Please design the rotating shell of an outrunner drone motor. Datum is the top face of the shaft's flange; heights are along the shaft.

Inside it carries a magnet ring with its own steel back, 171 mm outside diameter and 27 mm high, between -10 and -37. The ring clears the stator by 1 mm all round. The stator's windings reach up to -6.5, and the fixed base's rim, 172 mm across, up to -40. The shaft's flange is 56 mm wide and 7 mm thick, under the datum; its nose above is 19.98 mm. The propeller's hub bar must rest at +8, held by four M6 screws on a 30 mm square that enter the flange. A fan cover with a 66.6 mm hole sits round that seat. Its vanes come down to the datum from 67 mm radius outward, its skirt leaves 188 mm inside, and it must draw air up through the windings.

Peak torque is 55 N m and top speed 2300 rpm, outdoors. Yearly need: 1,600.

With only 1 mm between magnets and stator, roundness comes first, so magnet seat and shaft bore are turned on one axis. The ring brings its own steel back, so the shell can be 6061-T6 aluminium.

Outside it measures 176 mm, which leaves a rim of 2.45 mm round a 171.1 mm seat; the 0.05 mm gap takes adhesive. A step at the top of the seat sets the ring's height. The rim ends at -39, 1 mm above the base.

The roof is 4 mm thick and clears the windings by 2.5 mm. Eight 38 mm windows on a 59 mm radius let the fan draw its air, and leave spokes 7 mm wide at their narrowest. At peak torque each passes about 55 / 0.059 / 8 = 117 N. In the middle a 66 mm boss rises to +8 for the hub bar, bored 20 mm for the shaft's nose and drilled 6.6 mm for the four screws. A 58 mm recess underneath clears the flange.

The model, in CadQuery:

```python
"""Motor bell. The brief's datum, the top face of the shaft's flange, lies at z = 51; z points toward the propeller."""

import cadquery as cq

CLEAR = {3: 3.4, 4: 4.5, 5: 5.5, 6: 6.6, 8: 9}  # ISO 273 medium
LEAD_IN = 0.5
BOTH = (-1, 1)
MAGNET_D = 171
MAGNET_Z = 14
MAGNET_H = 27
BELL_D, BELL_Z, BELL_ROOF_Z, BELL_TOP_Z = 176, 12, 47, 51
BELL_BOSS_D, HUB_Z = 66, 59
BELL_WINDOW_D, BELL_WINDOW_R, BELL_WINDOWS = 38, 59, 8
SHAFT_FLANGE_D = 56
SHAFT_NOSE_D = 20
HUB_BOLTS = [(15 * a, 15 * b) for a in BOTH for b in BOTH]

BELL_PROFILE = [
    (MAGNET_D / 2 + 0.05 + LEAD_IN, BELL_Z), (BELL_D / 2 - LEAD_IN, BELL_Z), (BELL_D / 2, BELL_Z + LEAD_IN), (BELL_D / 2, BELL_TOP_Z - LEAD_IN),
    (BELL_D / 2 - LEAD_IN, BELL_TOP_Z),
    (BELL_BOSS_D / 2, BELL_TOP_Z), (BELL_BOSS_D / 2, HUB_Z - LEAD_IN), (BELL_BOSS_D / 2 - LEAD_IN, HUB_Z), (SHAFT_NOSE_D / 2, HUB_Z),
    (SHAFT_NOSE_D / 2, BELL_TOP_Z + LEAD_IN), (SHAFT_NOSE_D / 2 + LEAD_IN, BELL_TOP_Z), (SHAFT_FLANGE_D / 2 + 1, BELL_TOP_Z), (SHAFT_FLANGE_D / 2 + 1, BELL_ROOF_Z),
    (MAGNET_D / 2 - 1.5, BELL_ROOF_Z), (MAGNET_D / 2 - 1.5, MAGNET_Z + MAGNET_H), (MAGNET_D / 2 + 0.05, MAGNET_Z + MAGNET_H), (MAGNET_D / 2 + 0.05, BELL_Z + LEAD_IN),
]

bell = cq.Workplane("XZ").polyline(BELL_PROFILE).close().revolve(360, (0, 0, 0), (0, 1, 0))

windows = (
    cq.Workplane("XY", origin=(0, 0, BELL_ROOF_Z))
    .polarArray(BELL_WINDOW_R, 180 / BELL_WINDOWS, 360, BELL_WINDOWS)
    .circle(BELL_WINDOW_D / 2)
    .extrude(BELL_TOP_Z - BELL_ROOF_Z)
)

bolt_holes = (
    cq.Workplane("XY", origin=(0, 0, BELL_TOP_Z))
    .pushPoints(HUB_BOLTS)
    .circle(CLEAR[6] / 2)
    .extrude(HUB_Z - BELL_TOP_Z)
)

result = bell.cut(windows).cut(bolt_holes)
```
